- Outer cover for the front half of a robot's low base; it meets shoes and trolley wheels but carries no weight.
- Datum: floor, midway between the drive wheels; front is −y.
- Outline at the foot: 450 by 535, corner radius 100, just above a skirt whose top is at z 37.
- Rear cover starts at y −12.
- Tabs with M3 threads at z 50: on the front at x ±48, on the sides at y −125; outer faces 3.35 inside the outline.
- Deck, underside at z 219, edge 18.3 inside the outline, screwed down at (±199, −60) and (±110, −241).
- Lamp lenses, each side: corners (x, z) 86, 181; 206, 181; 213, 200; 95, 200, all rounded to radius 4.
- Nose piece: half width 22 at z 80, 40 at 125, 82 from 205 to the top at 222.
- Screw heads must stay inside the outline.
- 2,000 a year.

A curved skin with lamp windows, a nose opening and screw bosses is one moulding or many glued pieces; 2,000 a year justifies the tool. PC-ABS takes knocks better than plain ABS.

The wall is 3 mm and leans 1 degree all round, so the tool opens upward. Slides form the end face, the side holes and the open rear edge. A chamfered shoulder leads from z 212 to a rim at 222. The rim's inner edge lies 18 mm inside the outline, and the deck drops inside it with 0.3 mm to spare. Four 7 mm bosses under the deck's edge, each tied to the wall by a rib, take its screws.

At the tabs, recesses with their floor 1.7 mm inside the outline take the M3 button heads, which are 1.65 mm high. The lamp windows are 0.3 mm larger than the lenses all round and the nose opening 0.2 mm. The rear edge ends at y −12.5, which leaves a 0.5 mm seam.

The part in CadQuery (millimetres):

```python
"""Front shell."""

import cadquery as cq

WIDTH = 450
LENGTH = 535
BASE_R = 100
WALL = 3
DRAFT = 1
SEAM = 0.5
SHELL_Z = 38
SHOULDER_Z = 212
SLOT_Z = 222
DECK_Z = 250
STEP_Y = -12
RIM_W = 18
LAMP_SHAPE, LAMP_R = [(86, 181), (206, 181), (213, 200), (95, 200)], 4
NOSE_SIDE, NOSE_BACK = [(22, 80), (40, 125), (82, 205), (82, SLOT_Z)], -240.5
SHELL_SCREW_Z, SHELL_SCREW_X, SIDE_SCREW_Y, NOTCH_DEPTH = 50, 48, -125, 1.7
EDGE_NOTCH, SIDE_NOTCH_Y = (9, 16, 2), -162
FRONT_LUGS = [(199, -60), (110, -241)]
SIDES = (-1, 1)


def hanging(z):
    """Looks down; its sketch's x is the product's -x."""
    return cq.Workplane(cq.Plane((0, 0, z), (-1, 0, 0), (0, 0, -1)))


def fore(y):
    """Looks forward; its sketch is (x, z)."""
    return cq.Workplane("XZ", origin=(0, y, 0))


def beside(x):
    """Looks right; its sketch is (y, z)."""
    return cq.Workplane("YZ", origin=(x, 0, 0))


def both(points):
    return [(s * x, y) for x, y in points for s in SIDES]


def symmetric(side):
    return [*side, *[(-x, y) for x, y in reversed(side)]]


def base_outline(inset=0):
    return (
        cq.Sketch()
        .rect(WIDTH - 2 * inset, LENGTH - 2 * inset)
        .vertices()
        .fillet(BASE_R - inset)
    )


def front_body(w=0):
    """The base's outer form up to the rim, w inside its outer face."""
    body = (
        cq.Workplane("XY", origin=(0, 0, SHELL_Z))
        .placeSketch(base_outline(w))
        .extrude(SLOT_Z - w - SHELL_Z, taper=DRAFT)
        .faces(">Z")
        .edges()
        .chamfer(SLOT_Z - SHOULDER_Z - 0.6 * w)
    )
    if w:
        body = (
            body.edges()
            .filter(lambda e: e.BoundingBox().zlen < 0.01 and e.Center().z > SHOULDER_Z - w)
            .fillet(w)
        )
    return body


def deck_lugs(lugs, top):
    """Bosses under the deck's edge, each on a rib from the shell's wall."""
    (side_x, side_y), (end_x, end_y) = lugs
    return (
        hanging(top - WALL)
        .pushPoints(both(lugs))
        .circle(7 / 2)
        .extrude(10, taper=DRAFT)
        .pushPoints(both([(side_x + 15, side_y)]))
        .rect(30, 2.2)
        .extrude(9, taper=DRAFT)
        .pushPoints(both([(end_x, end_y - 15)]))
        .rect(2.2, 30)
        .extrude(9, taper=DRAFT)
        .intersect(front_body(WALL / 2))
        .cut(hanging(top - WALL).pushPoints(both(lugs)).circle(2.3 / 2).extrude(10))
    )


# Wall, deck opening and bosses
deck_opening = (
    cq.Workplane("XY", origin=(0, 0, SHOULDER_Z - 5))
    .placeSketch(base_outline(RIM_W))
    .extrude(60)
)
shell = (
    front_body()
    .cut(front_body(WALL))
    .cut(deck_opening)
    .union(deck_lugs(FRONT_LUGS, SLOT_Z))
)

# Lamp windows, side screw recesses and their holes
lamp = (
    fore(-LENGTH / 2)
    .polyline(LAMP_SHAPE)
    .close()
    .offset2D(0.3, "intersection")
    .extrude(-80)
    .edges("|Y")
    .fillet(LAMP_R + 0.3)
)
side_recess = (
    beside(WIDTH / 2 - NOTCH_DEPTH)
    .center(SIDE_SCREW_Y, SHELL_Z)
    .rect(12, 38)
    .extrude(3)
    .edges("|X")
    .fillet(3)
)
side_hole = (
    beside(WIDTH / 2)
    .center(SIDE_SCREW_Y, SHELL_SCREW_Z)
    .circle(3.4 / 2)
    .extrude(-6)
)
for tool in (lamp, side_recess, side_hole):
    shell = shell.cut(tool).cut(tool.mirror("YZ"))

# Screw recesses, open notches and screw holes along the front's lower edge
notch_w, notch_h, notch_r = EDGE_NOTCH
front_recesses = (
    fore(-LENGTH / 2)
    .pushPoints(both([(SHELL_SCREW_X, SHELL_Z)]))
    .rect(12, 38)
    .extrude(-NOTCH_DEPTH)
    .edges("|Y")
    .fillet(3)
)
front_notches = (
    fore(-LENGTH / 2)
    .pushPoints(both([(142, SHELL_Z), (192, SHELL_Z)]))
    .rect(notch_w, notch_h)
    .extrude(-45)
    .edges("|Y")
    .fillet(notch_r)
)
front_holes = (
    fore(-LENGTH / 2)
    .pushPoints(both([(SHELL_SCREW_X, SHELL_SCREW_Z)]))
    .circle(3.4 / 2)
    .extrude(-6)
)
shell = shell.cut(front_recesses).cut(front_notches).cut(front_holes)

# Rear end, nose opening and side notches
behind = cq.Workplane("XY").box(
    2 * WIDTH, LENGTH - (STEP_Y - SEAM), DECK_Z, centered=(True, False, False)
).translate((0, STEP_Y - SEAM, 0))
nose_opening = (
    fore(NOSE_BACK)
    .polyline(symmetric(NOSE_SIDE))
    .close()
    .offset2D(0.2, "intersection")
    .extrude(40)
)
side_notches = (
    beside(-WIDTH)
    .center(SIDE_NOTCH_Y, SHELL_Z)
    .rect(notch_w, notch_h)
    .extrude(2 * WIDTH)
    .edges("|X")
    .fillet(notch_r)
)

result = shell.cut(behind).cut(nose_opening).cut(side_notches)
```
